- Control panel on a humanoid robot's back, worked by someone standing behind it.
- It lies on the rim of a printed nylon console, whose opening is 129 × 53 mm, and slopes 35° down toward that person. Room: 150 × 66 mm.
- Datum: middle of the panel; x right, y up the slope. The console has screw posts at x ±54, y ±16 for 2.9 mm tapping screws.
- It carries one emergency stop button (16 mm thread, 22 mm head), two 100 A supply plugs (16 mm thread, 20 mm head) and three push buttons (8 mm thread, 11 mm head).
- Their nuts are 19 and 11 mm across flats.
- The stop button must be easy to hit, with 100 N.
- Indoors; 30 a year.

This panel has to resist a slap on the stop button and keep six fittings apart. A flat piece of 3 mm 6061, 136 × 60 mm with 20 mm corners, does both. It is cut by laser and then drilled.

The stop button sits on the left, at (-33, -9), with 40 mm to the nearer supply plug's centre, so a hand finds it clear of the leads. The plugs are 23 mm apart: their nuts measure 22 mm over the corners and still turn past each other. The push buttons stand in a row along the upper edge, 16 mm apart.

For the slap I take a strip 40 mm wide across the 53 mm between the rims, less the 16 mm hole: 100 × 53/4 = 1,325 N mm over 24 × 3²/6 = 36 mm³, or 37 MPa. Four screws hold the plate through 3.4 mm holes.

The part in FreeCAD (millimetres):

```python
"""Power plate."""

import FreeCAD as App
import Part
from FreeCAD import Vector

PANEL_W = 136
PANEL_L = 60
PANEL_T = 3
PANEL_SCREWS = [(x, y) for x in (-54, 54) for y in (-16, 16)]
STOP_AT, GLANDS_AT, BUTTONS_AT = (-33, -9), ((6, -2), (29, -2)), ((-40, 19), (-24, 19), (-8, 19))

STOP_HOLE, GLAND_HOLE, BUTTON_HOLE = 16.2, 16.2, 8.2

plate = Part.makeBox(PANEL_W, PANEL_L, PANEL_T, Vector(-PANEL_W / 2, -PANEL_L / 2, 0))
corners = [e for e in plate.Edges if e.BoundBox.ZLength > PANEL_T / 2]
plate = plate.makeFillet(20, corners)

holes = []
for d, places in ((STOP_HOLE, [STOP_AT]), (GLAND_HOLE, GLANDS_AT), (BUTTON_HOLE, BUTTONS_AT), (3.4, PANEL_SCREWS)):
    for x, y in places:
        holes.append(Part.makeCylinder(d / 2, PANEL_T + 2, Vector(x, y, -1)))

result = plate.cut(Part.makeCompound(holes))
Part.show(result)
```
